A 9 mm toothed belt drives the lift of a robot arm from a 36-tooth aluminium pulley at up to 5,000 rpm. It needs a guard on both sides so that it cannot walk off.

At each end of the teeth the pulley has a round seat, 24.04 mm across and 1 mm wide. The teeth are 33.6 mm across their tips, the belt's back runs at 36.1 mm, and the belt has 0.5 mm of play on each side. With the belt adjusted, a bearing housing can come within 19.7 mm of the pulley's axis. The guard must stay on for good without screws. The side load is a few newtons. 6,000 a year.

Two diameters fix the outside: it must stand above the belt's back at 36.1 mm and stay inside 39.4 mm to miss the housing. 38 mm gives 0.9 mm over the belt and 0.7 to the housing.

A plain ring 1 mm thick fills the seat and is ample for a few newtons. Its 24 mm bore is 0.04 under the seat, so it presses on. The outer edge of the bore has a 0.4 mm countersink, into which the pulley's soft metal is upset to lock it.

The ring is bored, countersunk and parted from 6061 tube in one chucking.

Parting alone would leave the outer edge on the belt's side sharp. The belt runs in across this edge and would fray on it. So the edge has a 0.3 mm chamfer, cut from the parting groove before the ring comes off; 0.6 mm of flat face still stands above the belt's back.

The model, in CadQuery:

```python
"""Large pulley flange."""

import cadquery as cq

RIM_T = 1
STAKE = 0.4
LARGE_RIM = (24, 38)
RIM_CHAMFER = 0.3  # on the belt's side, where the belt runs in


def pulley_flange_profile(inside, outside):
    return [
        (inside / 2, 0),
        (outside / 2 - RIM_CHAMFER, 0),
        (outside / 2, RIM_CHAMFER),
        (outside / 2, RIM_T),
        (inside / 2 + STAKE, RIM_T),
        (inside / 2, RIM_T - STAKE),
    ]


result = (
    cq.Workplane("XZ")
    .polyline(pulley_flange_profile(*LARGE_RIM))
    .close()
    .revolve(360, (0, 0, 0), (0, 1, 0))
)
```
